In a robot's door drive, a gearmotor and a lock ride on an 8 mm shaft, and something must keep each from turning with it. One part should serve both. Seen from the shaft's axis, y sideways and z up, the gearmotor is held at (14, 12) and (−14, −28), the lock at (17.5, −17.5) and (−17.5, 17.5). Each point has a rubber grommet for a 9 mm hole in 1.9 mm sheet, 13 mm across its lips, which lets the unit float by 1 mm. The tray below has its top at z −62.1 and M4 nuts at y ±12, 18 mm along the shaft behind the face that looks at the unit. A second shaft with two more of these runs 52 mm to one side, and a shelf lies 36 mm above. The lock's torque reaches 2 N m, the gearmotor's 0.45. Four a robot, 12,000 a year.

The shaft already carries the weight, so this is only a torque arm: an upright plate with a foot, laser-cut from 1.9 mm DC01 and bent once. That sheet is what the grommets fit.

Both hole patterns are in the one plate, 50 mm wide, which leaves 2 mm to a bracket on the neighbouring shaft. So a single part number covers all four places, and no die is needed. The plate rises 25 mm above the shaft, and its top corners are rounded.

The lock's points are 49.5 mm apart, so 2 N m puts 40 N on each grommet. At the foot the same torque pulls and presses with 2 / 0.024 = 83 N at the screws, little for M4. The foot turns away from the unit, where a driver reaches the screws from above.

The shaft passes through a 16 mm hole. That leaves 4 mm all round, so the unit can float without the shaft touching steel.

The part in build123d (millimetres):

```python
"""Motor bracket. The torque arm of a gearmotor or a lock. Its origin is on the shaft's axis, on the face toward them."""

import math
from build123d import *

SIDES = (1, -1)
X = Vector(1, 0, 0)
Z = Vector(0, 0, 1)
CLEAR = {3: 3.4, 4: 4.5, 5: 5.5, 6: 6.6, 8: 9}
SHEET = 1.9
TRAY_Z = 600
TRAY_TOP = TRAY_Z + SHEET
SHAFT_Z = 664
GEARBOX_HOLES = [(14, 12), (-14, -28)]
MOTOR_FOOT = [(18, 12), (18, -12)]
LOCK_PATTERN = 35
GROMMET_HOLE = 9


def tan(degrees):
    return math.tan(math.radians(degrees))


def box(x, y, z, mode=Mode.ADD):
    """A block between the limits x, y and z, added to the part being built."""
    add(Solid.make_box(*(abs(b - a) for a, b in (x, y, z)), Plane((min(x), min(y), min(z)))), mode=mode)


def toward(origin, way, along=None):
    """A plane through a point, with its normal that way."""
    return Plane(origin, x_dir=along, z_dir=way)


def level(points, z, way=Z):
    """Planes at the plan points, all at one height."""
    return [toward((x, y, z), way, X) for x, y in points]


def grid(dx, dy, x=0, y=0):
    """The four corners of a rectangle dx by dy about x, y."""
    return [(x + sx * dx / 2, y + sy * dy / 2) for sx in SIDES for sy in SIDES]


def holes(places, d, depth, draft=0):
    """Round holes from each plane along its normal."""
    end = d / 2 - depth * tan(draft)
    add([Solid.make_cone(d / 2, end, depth, p) if draft else Solid.make_cylinder(d / 2, depth, p) for p in places], mode=Mode.SUBTRACT)


def flange(edge, out, fold, width, leg, t, angle=90, r=None, corner=3):
    """A bend and its leg on a sheet's edge. edge: the edge's middle, on the face that lies inside the bend."""
    r, across_bend = r or t, Plane(edge, x_dir=out, z_dir=Vector(out).cross(fold))
    with BuildPart() as part:
        root = Plane(Vector(edge) - Vector(fold) * (t / 2), x_dir=across_bend.z_dir, z_dir=out)
        axis = Axis(Vector(edge) + Vector(fold) * r, across_bend.z_dir)
        with BuildSketch(root):
            Rectangle(width, t)
        revolve(axis=axis, revolution_arc=angle)
        end = Face.make_rect(width, t, root).rotate(axis, angle)
        extrude(end, amount=leg)
        if corner:
            tip = part.faces().filter_by(GeomType.PLANE).filter_by(lambda f: f.normal_at().dot(end.normal_at()) > 0.999)[0]
            fillet(tip.edges().sort_by(SortBy.LENGTH)[:2], corner)
    return part.part


LOCK_HOLES = grid(LOCK_PATTERN, LOCK_PATTERN)[1:3]

foot, half = TRAY_TOP - SHAFT_Z, (LOCK_PATTERN + GROMMET_HOLE) / 2 + 3
with BuildPart() as part:
    box((0, SHEET), (-half, half), (foot + 2 * SHEET, half))
    fillet(part.edges().filter_by(Axis.X).group_by(Axis.Z)[-1], 4)
    add(flange((SHEET, 0, foot + 2 * SHEET), -Z, X, 2 * half, 23, SHEET))
    holes([Plane.YZ], 16, SHEET)
    holes([toward((0, y, z), X) for y, z in GEARBOX_HOLES + LOCK_HOLES], GROMMET_HOLE, SHEET)
    holes(level(MOTOR_FOOT, foot), CLEAR[4], SHEET)

result = part.part
```
